This is the floor of a 34 kg drone's body. Datum is its centre; patterns with ± are symmetric.

- Payload below: M5 threads at (±60, ±60), 441 N in all in a hard landing.
- Payload socket: 16 mm barrel at (-52, 84), with a flat 7.3 from its centre toward +x.
- Leg sockets, M4: (±109, ±80), (±86, ±69), (±86, ±91).
- Frame pillars, M4: (±108, ±54), (±54, ±108).
- Battery trays, M4: (±110, ±36), (±120, ±36).
- Cover, M3 from below: (±122, ±56), (±56, ±122). Its sixteen-sided outside has corners at (129, 68) and (123, 96.5), mirrored about axes and diagonals.
- Circuit board above, M3, 10 mm above the floor's underside: (±93, ±49), (±16, ±49). Fuses under it at (-84, 26) are changed from below through a 32 mm opening.
- Outdoors in rain; the board needs air, and water must get out.
- 90 a year.

Everything here is a hole in a flat floor, so I cut it by laser from 3 mm 6061-T6 sheet and anodise it. No tool is needed for 90 a year, and all patterns come from one set-up.

The outline follows the cover's outside, with 6 mm corner radii, so its edge lies flush with the cover. The payload's load is only 441 / 4 = 110 N a thread. Those four holes are 6.4 mm for clinched M5 nuts, and the board's eight are 4.2 mm for clinched M3 standoffs. Legs, pillars and trays get 4.5 mm clearance holes, and the cover 3.4 mm.

The payload socket's hole repeats its flat with 0.1 mm of clearance, so the socket can't turn while its nut is tightened. The fuses get a plain 32 mm hole that takes a rubber plug.

Two rows of eight slots, each 4 × 40 mm, let air in and water out. They lie at y ±90, clear of the screw patterns.

The part in CadQuery (millimetres):

```python
"""Belly plate."""

import math
import cadquery as cq

ARM_Z = 426
CLEAR = {3: 3.4, 4: 4.5, 5: 5.5}
CLINCH_HOLE = {3: 4.2, 4: 5.4, 5: 6.4}
BELLY_Z, BELLY_T = 364, 3
FLOOR_Z = BELLY_Z + BELLY_T
PAYLOAD_SQUARE = 120
PAYLOAD_SOCKET_AT = (-52, 84)
PAYLOAD_SOCKET_D = 16
PAYLOAD_SOCKET_FLAT = 7.3
FUSE_HATCH_AT, FUSE_HATCH_D = (-84, 26), 32  # the three fuses that can be changed hang under the board, behind a rubber plug in the belly, beside the payload's face


def quartered(x, y):
    return [(x, y), (-x, y), (-x, -y), (x, -y)]


PILLARS = quartered(108, 54) + quartered(54, 108)
FOOT_AT, FOOT_Y = 122, 56
SHELL_SCREWS = quartered(FOOT_AT, FOOT_Y) + quartered(FOOT_Y, FOOT_AT)
TRAY_SCREWS = [(x, y) for x in (110, 120) for y in (-36, 36)]
BOARD_POSTS = quartered(93, 49) + quartered(16, 49)
BODY_HALF, FACE_HALF, FACET, BODY_CORNER = 128, 68, (122, 96), 6  # at the arms' height
DRAFT = 1  # degrees, on the cover's walls
TRACK = 462
SKID_Z = 15
SPLAY = 20
LEG_Y = 80
LEG_RUN = (BELLY_Z - SKID_Z) / math.cos(math.radians(SPLAY))  # from the skid's axis to the belly
SOCKET_SCREWS = [(-5, 0), (18, 11), (18, -11)]


def lean(z):
    """How far the body's wall stands in at this height."""
    return (z - ARM_Z) * math.tan(math.radians(DRAFT))


def body_plan(inset):
    """The body's sixteen-sided plan."""
    quarter = [(BODY_HALF, FACE_HALF), FACET, FACET[::-1], (FACE_HALF, BODY_HALF)]
    half = quarter + [(-y, x) for x, y in quarter]
    points = half + [(-x, -y) for x, y in half]
    return cq.Workplane("XY").polyline(points).close().offset2D(-inset, "intersection")


SOCKET_X = TRACK / 2 - LEG_RUN * math.sin(math.radians(SPLAY))
BELLY_SOCKET_SCREWS = [(sx * (SOCKET_X - inward), sy * LEG_Y + side) for sx in (-1, 1) for sy in (-1, 1) for inward, side in SOCKET_SCREWS]
BELLY_TRAY_SCREWS = [(s * x, s * y) for s in (1, -1) for x, y in TRAY_SCREWS]
PAYLOAD_NUTS = quartered(PAYLOAD_SQUARE / 2, PAYLOAD_SQUARE / 2)


def flatted(grow=0.0):
    """The payload socket's barrel; the flat keeps it from turning."""
    r = PAYLOAD_SOCKET_D / 2 + grow
    flat = PAYLOAD_SOCKET_FLAT + grow
    half_chord = math.sqrt(r**2 - flat**2)
    return (
        cq.Workplane("XY", origin=(*PAYLOAD_SOCKET_AT, 0))
        .moveTo(flat, half_chord)
        .threePointArc((-r, 0), (flat, -half_chord))
        .close()
        .extrude(BELLY_T)
    )


plate = (
    body_plan(lean(FLOOR_Z))
    .extrude(BELLY_T)
    .edges("|Z")
    .fillet(BODY_CORNER)
    .faces(">Z")
    .workplane(origin=(0, 0, 0))
    .pushPoints(PILLARS + BELLY_SOCKET_SCREWS + BELLY_TRAY_SCREWS)
    .hole(CLEAR[4])
    .pushPoints(SHELL_SCREWS)
    .hole(CLEAR[3])
    .pushPoints(BOARD_POSTS)
    .hole(CLINCH_HOLE[3])
    .pushPoints(PAYLOAD_NUTS)
    .hole(CLINCH_HOLE[5])
    .pushPoints([FUSE_HATCH_AT])
    .hole(FUSE_HATCH_D)
    .cut(flatted(0.1))
    .rarray(10, 180, 8, 2)  # air for the board, and a way out for water
    .slot2D(40, 4, 90)
    .cutThruAll()
)

result = plate
```
